We need the body of an engine's belt-driven coolant pump, which also carries the fan's spindle. From the mounting face and the spindle's axis (y to the valve side, z up), the block has M8 threads at (-42, 38), (42, 38) and (-30, -46), and water openings of about 20 mm at y = -30 and 30. A 72 mm impeller turns from 2.5 to 21.5 mm ahead of the face. The bought bearing, 30 mm across and 30 long, has its front end 93.5 mm ahead; a face seal with a 30 mm cup starts 2 mm behind it. A 38 mm hose arrives from below, 61.5 mm ahead at (96, -78). Behind it lies the engine's chain cover, whose front is 38.5 mm ahead. The generator's link shares the first screw, 50.5 mm ahead. The fan's pulley, 152 mm across, is pressed on the spindle once the pump is on the block, and its back is 83.5 mm ahead. Its belt runs down past the hose at y = 75, with its back edge 87 mm ahead. The belt pulls with up to 400 N at the bearing's front end, the water is at 0.5 bar, and 100,000 are made a year.

The shape is a hollow body with a bent inlet, so it is cast in iron round a core, then faced, bored and drilled. The back is left open: the block closes it, and the core is held there and at the hose end. The impeller room is 82 mm across, 5 mm clear all round.

One 30 mm bore, reamed 42 mm deep from the front, takes both bearing and seal, so they cannot be out of line. A 4 mm weep hole rises into the gap between them, and lets out any water that passes the seal before it reaches the bearing.

The nose is 42 mm outside, which leaves 6 mm round the bearing. The inlet is 38 mm outside for the hose and 29 mm inside. Its end lies 65.5 mm ahead of the face at (106, -78), and passes 8 mm in front of the chain cover. At the 61.5 mm given for the hose it would pass only 4 mm in front, and a hose of this size has a wall of 4 to 5 mm, so the hose would chafe on the cover; now 3 to 4 mm stay free behind it. Forward alone would bring the hose within 2 mm of the running belt, so the inlet also reaches 10 mm further outward, which leaves 8 mm between hose and belt. The hose's designer is asked to bring its end to the same place, 4 mm forward and 10 mm outward of the one given. Three bosses run 50.5 mm forward from the face, so the screws are reached from the front until the pulley is on, and the first boss ends where the generator's link lies. After that a spanner has to come in from the side, through the 33 mm between bosses and pulley.

The part in FreeCAD (millimetres):

```python
"""Water pump.

The spindle's axis is the x axis, and forward is -x. The mounting face is at x = -14.5 (FRONT_SEAT);
the block's face (FRONT) lies 0.5 mm behind it, across a paper gasket.
"""

import FreeCAD as App
import Part
from FreeCAD import Vector
from math import acos, atan2, cos, hypot, pi, radians, sin, tan

PAPER = 0.5
FRONT = -14
FRONT_SEAT = FRONT - PAPER
PUMP_FACE = -65
PUMP_NOSE = -108
PUMP_BORE = 30
PUMP_SEAL_X = PUMP_NOSE + 32
PUMP_ROOM = 82
PUMP_BOLTS = [(-42, 38), (42, 38), (-30, -46)]


def hull(*circles):
    """The outline, on the front seat, of a string drawn anticlockwise round circles (y, z, r)."""
    pairs = list(zip(circles, circles[1:] + circles[:1]))
    turns = [
        atan2(b[1] - a[1], b[0] - a[0]) - acos((a[2] - b[2]) / hypot(b[0] - a[0], b[1] - a[1]))
        for a, b in pairs
    ]

    def on(c, t):
        return Vector(FRONT_SEAT, c[0] + c[2] * cos(t), c[1] + c[2] * sin(t))

    string = []
    for (a, b), t, after in zip(pairs, turns, turns[1:] + turns[:1]):
        middle = t + (after - t) % (2 * pi) / 2
        string.append(Part.LineSegment(on(a, t), on(b, t)).toShape())
        string.append(Part.Arc(on(b, t), on(b, middle), on(b, after)).toShape())
    return Part.Face(Part.Wire(string))


def rounded(corners):
    """A wire of straight lines through corners (point, fillet); the two ends stay sharp."""
    edges = []
    start = corners[0][0]
    for (before, _), (point, fillet), (after, _) in zip(corners, corners[1:], corners[2:]):
        if fillet:
            back = (before - point).normalize()
            ahead = (after - point).normalize()
            half = back.getAngle(ahead) / 2
            arc_start = point + back * (fillet / tan(half))
            arc_end = point + ahead * (fillet / tan(half))
            middle = point + (back + ahead).normalize() * (fillet / sin(half) - fillet)
            edges.append(Part.LineSegment(start, arc_start).toShape())
            edges.append(Part.Arc(arc_start, middle, arc_end).toShape())
            start = arc_end
        else:
            edges.append(Part.LineSegment(start, point).toShape())
            start = point
    edges.append(Part.LineSegment(start, corners[-1][0]).toShape())
    return Part.Wire(edges)


def turned(*corners):
    """Revolves corners (along, radius[, fillet]) about the x axis."""
    points = [(Vector(c[0], c[1], 0), c[2] if len(c) == 3 else 0) for c in corners]
    profile = Part.Face(rounded(points + points[:1]))
    return profile.revolve(Vector(0, 0, 0), Vector(1, 0, 0), 360)


def pipe(points, d, bend):
    path = rounded([(Vector(*p), bend) for p in points])
    section = Part.Wire(Part.makeCircle(d / 2, Vector(*points[0]), Vector(0, 1, 0)))
    return path.makePipeShell([section], True, False)


PUMP_INLET = [(-56, 10, 0), (-56, 62, 0), (-80, 98, -22), (-80, 106, -78)]  # for a 38 hose, between chain cover and belt


def pump_body():
    pump = hull((-42, 38, 10), (-6, -2, 44), (-30, -46, 10), (0, 0, 48), (42, 38, 10)).extrude(
        Vector(FRONT - 12 - FRONT_SEAT, 0, 0)
    )
    pump = pump.fuse(
        turned(
            (FRONT_SEAT, 0), (FRONT_SEAT, 47), (-42, 46, 8), (-46, 34, 4),
            (-76, 33, 8), (-80, 22, 3), (PUMP_NOSE, 21), (PUMP_NOSE, 0),
        )
    )
    for y, z in PUMP_BOLTS:
        boss = hull((y, z, 9), (y * 0.45, z * 0.45, 7)).extrude(Vector(PUMP_FACE - FRONT_SEAT, 0, 0))
        pump = pump.fuse(boss)
    return pump.fuse(pipe(PUMP_INLET, 38, 24)).removeSplitter()


def pump_cores():
    water = turned(
        (FRONT + 8, 0), (FRONT + 8, PUMP_ROOM / 2), (-36, PUMP_ROOM / 2, 4),
        (-39, 24), (-68, 24, 4), (-68, 0),
    )
    x, y, z = PUMP_INLET[-1]
    reach = 8 / hypot(8, -56)
    outlet = (x, y + 8 * reach, z - 56 * reach)
    return water.fuse(pipe([*PUMP_INLET[:-1], outlet], 29, 24))


bore = Part.makeCylinder(PUMP_BORE / 2, 42, Vector(PUMP_NOSE, 0, 0), Vector(1, 0, 0))
bolt_holes = [
    Part.makeCylinder(9 / 2, FRONT - PUMP_FACE + 1, Vector(FRONT_SEAT, y, z), Vector(-1, 0, 0))
    for y, z in PUMP_BOLTS
]
# weep hole between seal and bearing
weep_hole = Part.makeCylinder(
    4 / 2,
    15,
    Vector(PUMP_SEAL_X - 6.5, 0, -24),
    Vector(sin(radians(25)), 0, cos(radians(25))),
)

result = pump_body().cut(pump_cores()).cut(bore)
for hole in bolt_holes:
    result = result.cut(hole)
result = result.cut(weep_hole).removeSplitter()
Part.show(result)
```
